Two ultrasonic sensors look forward over the roof of a robotic mower, and each needs a weatherproof housing; that makes 40,000 a year.

The sensor is 14 mm across and 10 long, with its lead at the back. It sits in a rubber sleeve that snaps into a 17 mm hole in a 2.5 mm wall. Its axis is level and lies 23.5 mm above our datum, the faces of two screw bosses under the roof.

The housing comes up from inside through a slot in the roof, 26 x 163.8 mm at its narrowest. The bosses point down, take 2.9 mm screws, and stand on the slot's centre line, one beyond each end, 179 mm apart. The roof's outer face is about 13 mm above the datum at the front of the slot and 19 mm at the rear. The lead leaves downward into the mower. Sun and rain reach the housing.

The sensor has to look over the roof ahead of it, so the pod stands tallest in front, 36.5 mm above the boss faces. From there it falls to 21 at the tail, where it sinks almost level with the roof.

It is moulded in ASA for sunlight, as a hollow shell with 2.5 mm walls. The underside is open, so the core draws straight out and the lead has a free way down. At its foot the pod is 25.6 mm wide, which passes the slot with a little play.

The front is recessed 3 mm, and behind that a wall holds the 17 mm bore for the sleeve. The core's draft makes this wall 2.7 to 2.9 mm thick round the bore, and the sleeve's rubber gives that much. A slide forms recess and bore together.

Below the recess a plain core would leave the front solid, 5.5 mm thick, 10 high in the middle and up to 20 at the sides, since the recess has a round foot. It would cool nearly five times as slowly as the 2.5 mm walls, and sink. So the core steps 3 mm forward there. The step's top follows the round foot, from 5 mm above the boss faces in the middle to nearly 10 at the sides, which leaves 2.5 mm in front of it and under the recess, and 2.8 beside it. Where the foot runs into the side walls, a corner about 4 mm thick stays. It cools up to three times as slowly as the walls, and may still sink a little.

A tab 12 mm wide and 2.5 thick runs out at each end under the roof and takes one screw. The tabs lie against the boss faces, so no fastener shows outside.

The model, in build123d:

```python
"""Sensor holder. z = 0 is the underside of its tabs, 2.5 below the boss faces, and y runs rearward from its front.
POD_Y, POD_TOP, POD_AXIS_Z and POD_Z are places in the mower."""

import math
from build123d import *

POD_Y = (-227, -64)
POD_W = 25
POD_TOP = (266, 250.5)
POD_AXIS_Z = 253
POD_Z = 227
POD_WALL = 2.5
POD_TAB = 8
SLEEVE_D = 17
ADD = Mode.ADD
CUT = Mode.SUBTRACT


def slope(degrees):
    return math.tan(math.radians(degrees))


def post(d, z0, z1, draft=0.0, mode=ADD):
    """A round post or hole, d across at z0, that narrows toward z1."""
    base, high = Plane((0, 0, z0), (1, 0, 0), (0, 0, z1 - z0)), abs(z1 - z0)
    add(Solid.make_cone(d / 2, d / 2 - high * slope(draft), high, base) if draft else Solid.make_cylinder(d / 2, high, base), mode=mode)


def drafted(face, z0, z1, draft):
    """The face, laid at z0 and drawn to z1; it narrows on the way."""
    way = Vector(0, 0, z1 - z0)
    face = (face if face.normal_at().dot(way) > 0 else -face).moved(Location((0, 0, z0)))
    solid = Solid.extrude(face, way)
    return solid.draft([f for f in solid.faces() if abs(f.normal_at().Z) < 0.5], Plane((0, 0, z0), z_dir=way), draft) if draft else solid


def outline(points, r=0):
    wire = Wire.make_polygon([Vector(*p) for p in points])
    return Face(wire).fillet_2d(r, wire.vertices()) if r else Face(wire)


def oblong(w, l, r=0):
    return outline([(-w / 2, -l / 2), (w / 2, -l / 2), (w / 2, l / 2), (-w / 2, l / 2)], r)


def pad(w, l, z0, z1, draft=0.0, r=0, mode=ADD):
    """A block, rib or pocket, w by l at z0, that narrows toward z1."""
    add(drafted(oblong(w, l, r), z0, z1, draft), mode=mode)


def facing(at, z_dir, x_dir=None):
    return Location(Plane(at, x_dir or ((0, 0, -1) if z_dir[0] else (1, 0, 0)), z_dir))


def pod_form(inset, y0, y1):
    """The pod from y0 to y1: round in front, and flat at the tail, where it sinks almost level with the roof."""
    rims, long = [], POD_Y[1] - POD_Y[0]
    for y, lean in ((y0, 1), (y1, -1)):
        share = y / long
        high, r = POD_TOP[0] + share * (POD_TOP[1] - POD_TOP[0]) - POD_Z - inset, max(11.5 - 10 * share - inset, 0.8)
        low, half = -bool(inset), POD_W / 2 + 0.3 - inset
        face = outline([(-half, y, low), (half, y, low), (half - high * slope(0.7), y + lean * high * slope(0.7), high), (high * slope(0.7) - half, y + lean * high * slope(0.7), high)])
        rims.append(face.fillet_2d(r, face.vertices().sort_by(Axis.Z)[2:]).outer_wire())
    return Solid.make_loft(rims, ruled=True)


def recess(grow, end):
    """The recess in the front, grown all round, from ahead of the pod back to end."""
    return drafted(oblong(SLEEVE_D + 4.6 + 2 * grow, 27.4 + 2 * grow, 10.6 + grow).moved(Location((0, -2.8))), 30, end, 1)


def pod_mouth():
    """The recess and the bore for the sensor's sleeve."""
    with BuildPart() as mouth:
        with Locations(facing((0, 0, POD_AXIS_Z - POD_Z), (0, -1, 0))):
            add(recess(0, -3))
            post(SLEEVE_D, -3, -3 - POD_WALL - 0.6)
    return mouth.part


def core_step():
    """The core's step below the recess. It leaves one wall in front of it and under the recess's round foot."""
    with BuildPart() as step:
        with Locations((0, POD_WALL + 3)):
            pad(POD_W - 2 * POD_WALL, 6, -1, 14, 0.7)
        with Locations(facing((0, 0, POD_AXIS_Z - POD_Z), (0, -1, 0))):
            add(recess(POD_WALL, -10), mode=CUT)
    return step.part


long = POD_Y[1] - POD_Y[0]
with BuildPart() as holder:
    add(pod_form(0, 0, long))
    with Locations((0, long / 2)):
        pad(12, long + 2 * POD_TAB + 10, 0, POD_WALL, r=4)
    add(pod_form(POD_WALL, 3 + POD_WALL, long - POD_WALL), mode=CUT)
    add(core_step(), mode=CUT)
    add(pod_mouth(), mode=CUT)
    with Locations((0, -POD_TAB), (0, long + POD_TAB)):
        post(3.2, 0, POD_WALL, mode=CUT)

result = holder.part
```
